- Joins the ankle's shaft to the foot and pushes a return spring through a roller.
- Datum: ankle axis; x to the rear, y up, z toward the other leg.
- Fork round it: inner faces at z -28 and -4, floor 34 mm above the axis, with R4 corners. It swings 45° toes down and 25° toes up, with steel stops 5° beyond. Its inner cheek is the gear case, of 40 mm radius round the axis, z -4 to 20.
- Shaft: hexagon, 18.04 mm across flats, which must drive without play.
- Roller: 13 mm across, 8 wide, centred at z -23.5, on an 8 mm pin at (-0.2, 25.0). It takes up to 5.2 kN at the steel stop.
- Foot plate: flat top at y -44, with 6 mm screws coming up at x ±12, z -16.
- Load: 1,100 N, 140 mm ahead of the axis, at every push-off (154 N m).
- Dry floors; 10 a year.

One piece of 7075, milled, carries the moment from shaft to foot without a joint between. The web is 23 mm wide, which leaves 0.5 mm a side in the fork. Round the axis it is a hub of 16 mm radius with an 18 mm hexagon broached through. The shaft is 0.04 mm larger and is pressed in, so there is no play.

Below, the web flares in wide hollows into a base 61 x 46 mm and 3 mm thick at its rim. On the inner side there is no hollow: the base runs on flat, 3 mm thick, and passes the gear case by 1 mm. The long base spreads the 154 N m. Both M6 threads lie under the web, where there is depth for 12 mm.

A nose above the hub holds the roller's pin. It stops at z -19.3, beside the roller, so the pin overhangs only 4.2 mm to the roller's middle, and its hole is 14.8 mm long. The nose reaches 31.5 mm from the axis and passes the fork's floor by 2.5 mm, but its R4 corner by only 0.2 mm.

CAD program (CadQuery, mm):

```python
"""Foot bracket. The ankle's hub: it flares into a base on the foot plate, and its nose carries the roller that bends the spring."""

from math import asin, atan2, cos, degrees, dist, radians, sin
import cadquery as cq

LEAD_IN = 0.3
JOINT_T = 4
FORK_GAP = 0.5
OUTPUT_HEX = 18


def polar(r, angle, about=(0, 0)):
    return about[0] + r * cos(radians(angle)), about[1] + r * sin(radians(angle))


LEAF_RAKE = 11


class LEAF:
    x = (6.5, 30.5)
    z = (-33.5, -13.5)


class SHOE:
    t = 5


class ANKLE:
    fork_width = 24  # room for the spring's roller


class BRACKET:
    hub_r = 16
    sole = -44
    base_t = 3
    side_blend = 10
    screws = (-12, 12)
    base = [(-12, 11, 23), (3, 11, 23)]  # the base in plan: x to the rear, y outward


class CAM:
    arm = 25
    hole = 7.98
    nose = [(11.2, 19.3, -6.2), (-1.3, 24.5, 7)]


class ROLLER:  # on a dry bush, centred on the leaves
    d = 13
    w = 8


def loop(work, circles):
    """The outline of a band that runs anticlockwise round circles (x, y, r), drawn on a workplane."""
    normals = [degrees(atan2(b[1] - a[1], b[0] - a[0]) + asin((a[2] - b[2]) / dist(a[:2], b[:2]))) - 90
               for a, b in zip(circles, circles[1:] + circles[:1])]
    work = work.moveTo(*polar(circles[-1][2], normals[-1], circles[-1]))
    for k, (x, y, r) in enumerate(circles):
        arrives, leaves = normals[k - 1], normals[k]
        sweep = (leaves - arrives) % 360 if r > 0 else -((arrives - leaves) % 360)
        start, middle, end = [polar(r, arrives + sweep * f, (x, y)) for f in (0, 0.5, 1)]
        work = work.lineTo(*start).threePointArc(middle, end)
    return work.close()


def about(middle, width):
    return middle - width / 2, middle + width / 2


CAM_ANGLE = LEAF_RAKE + degrees(asin((LEAF.x[0] - SHOE.t - ROLLER.d / 2) / CAM.arm))  # degrees behind the upright: -0.5, so just ahead of it; the roller touches the spring at neutral
CAM_PIN = polar(CAM.arm, 90 - CAM_ANGLE)
BRACKET_WEB = (-JOINT_T - ANKLE.fork_width + FORK_GAP, -JOINT_T - FORK_GAP)
ROLLER_Z = about(sum(LEAF.z) / 2, ROLLER.w)
NOSE_Z = ROLLER_Z[1] + 0.2
FOOT_SCREWS = [(sum(BRACKET_WEB) / 2, y) for y in BRACKET.screws]

top, sole, hub = BRACKET.sole + BRACKET.base_t, BRACKET.sole, (0, 0, BRACKET.hub_r)
plan = cq.Plane(origin=(0, sole, 0), xDir=(1, 0, 0), normal=(0, 1, 0))
side = [hub, (-38, top + 21, -21), (-50, top - 5, 5), (40, top - 5, 5), (28, top + 11, -11)]

beside_web = (
    cq.Workplane("XY", origin=(-60, top, -80))
    .box(120, 60 - top, BRACKET_WEB[0] + 80, centered=False)
    .edges("|X").fillet(BRACKET.side_blend)
)
base = loop(cq.Workplane(plan), BRACKET.base).extrude(BRACKET.base_t)
nose = loop(cq.Workplane("XY", origin=(0, 0, NOSE_Z)), [hub, *CAM.nose]).extrude(BRACKET_WEB[1] - NOSE_Z)
hexagon = (
    cq.Workplane("XY", origin=(0, 0, BRACKET_WEB[0]))
    .polygon(6, OUTPUT_HEX / cos(radians(30)))
    .extrude(BRACKET_WEB[1] - BRACKET_WEB[0])
)

result = (
    loop(cq.Workplane("XY", origin=(0, 0, -40)), side).extrude(BRACKET_WEB[1] + 40)
    .intersect(loop(cq.Workplane(plan), BRACKET.base).extrude(80))
    .cut(beside_web)
    .union(base)
    .union(nose)
    .cut(hexagon)
    .copyWorkplane(cq.Workplane("XY", origin=(0, 0, BRACKET_WEB[1])))
    .pushPoints([CAM_PIN])
    .cskHole(CAM.hole, CAM.hole + 2 * LEAD_IN, 90)
    .copyWorkplane(cq.Workplane("XZ", origin=(0, sole, 0)))
    .pushPoints([(y, x) for x, y in FOOT_SCREWS])
    .hole(6, 12)
)
```
